The bell joins magnets, propeller and shaft of an outrunner motor. Heights are from the mounting face.

- Shaft: 4 mm, ends at 36.5.
- Upper bearing: top at 21, inner ring 6.9 mm across. The bell rests on that ring only.
- Windings: up to 23, out to radius 19. They need cooling air.
- Magnet ring: bore 44, outside 46, upper edge at 27.5.
- Two folding blades: they pivot on 4 mm shouldered pins with M3 ends, 16 mm either side of the axis. Their lower shims lie at 29.5.
- A plate ties the pins together above the blades. It spans 29.8 to 37.5 and centres on the bell with a 12.1 mm hole.

At 7,000 rpm each blade pulls outward with 500 N, half on the plate and half on the bell. Torque is 0.54 N m. The rotor must run true. 120 a year.

Running true decides the process: the 3.98 mm shaft bore and the magnets' spigot are turned in one chucking, from 7075-T6. The spigot is 44.03 mm and 4 mm long, for a light press, and a rim of 46 mm stops the ring at 27.5.

A nose of 6.6 mm reaches down to 21 and touches only the bearing's inner ring. The disc's underside at 23.5 clears the windings by 0.5 mm. On top, a 12 mm boss centres the plate and gives length for the shaft, with an M3 set screw at height 33.

The blades' pull must not shear an M3 thread, so each pin's shoulder is let 2 mm into the disc: 250 N / (4 x 2) = 31 MPa. Four curved vents, 10 mm wide, let the air out. They are spaced unevenly, which leaves spokes of 8 mm at the blade pins and 3.1 mm across from them, where no blade pulls.

The model, in build123d:

```python
"""Motor bell."""

from build123d import *

LEAD_IN = 0.5
MOTOR_D = 46
STATOR_Z = 7
STATOR_H = 14
YOKE_D = 44
BELL_UNDER, BELL_RIM, BELL_TOP, BELL_BOSS_D, BELL_BOSS_TOP, BELL_NOSE_D = 23.5, 27.5, 29.5, 12, 36.5, 6.6
BELL_VENT_R, BELL_VENT_W, BELL_VENT_ARC, BELL_VENTS = 14, 10, 22, (39, 141, 219, 321)
PRESS = 0.02
RING_PRESS = 0.03
SHAFT_D = 4
GRUB_Z = 33
BLADE_Y = 16
BLADE_PIN_D = 4
BLADE_PILOT = 2
UP = (Align.CENTER, Align.CENTER, Align.MIN)
SIDE = Plane.XZ


def half_section(points):
    """Radius and height of a turned piece."""
    with BuildSketch(SIDE) as section:
        Polygon(*points, align=None)
    return section.sketch


BASE_TOP = STATOR_Z + STATOR_H
BELL_SPIGOT = (YOKE_D + RING_PRESS) / 2
BELL_UPPER = [(BELL_BOSS_D / 2 - LEAD_IN, BELL_BOSS_TOP), (BELL_BOSS_D / 2, BELL_BOSS_TOP - LEAD_IN), (BELL_BOSS_D / 2, BELL_TOP), (MOTOR_D / 2 - 1.5, BELL_TOP), (MOTOR_D / 2, BELL_TOP - 1.5), (MOTOR_D / 2, BELL_RIM)]
BELL_LOWER = [(BELL_NOSE_D / 2, BASE_TOP), (BELL_NOSE_D / 2, BELL_UNDER), (BELL_SPIGOT - 0.3, BELL_UNDER), (BELL_SPIGOT, BELL_UNDER + 0.3), (BELL_SPIGOT, BELL_RIM), (MOTOR_D / 2, BELL_RIM)]

with BuildPart() as bell:
    revolve(half_section([(0, BELL_BOSS_TOP)] + BELL_UPPER + BELL_LOWER[-2::-1] + [(0, BASE_TOP)]), Axis.Z)
    Hole((SHAFT_D - PRESS) / 2)
    with BuildSketch():
        for angle in BELL_VENTS:
            SlotArc(CenterArc((0, 0), BELL_VENT_R, angle - BELL_VENT_ARC / 2, BELL_VENT_ARC, mode=Mode.PRIVATE), BELL_VENT_W)
    extrude(amount=BELL_TOP, mode=Mode.SUBTRACT)
    with Locations((0, BLADE_Y, BELL_TOP), (0, -BLADE_Y, BELL_TOP)):
        CounterBoreHole(1.5, BLADE_PIN_D / 2, BLADE_PILOT)
    with Locations(Location((0, 0, GRUB_Z), (0, 90, 0))):
        Cylinder(1.5, BELL_BOSS_D, align=UP, mode=Mode.SUBTRACT)

result = bell.part
```
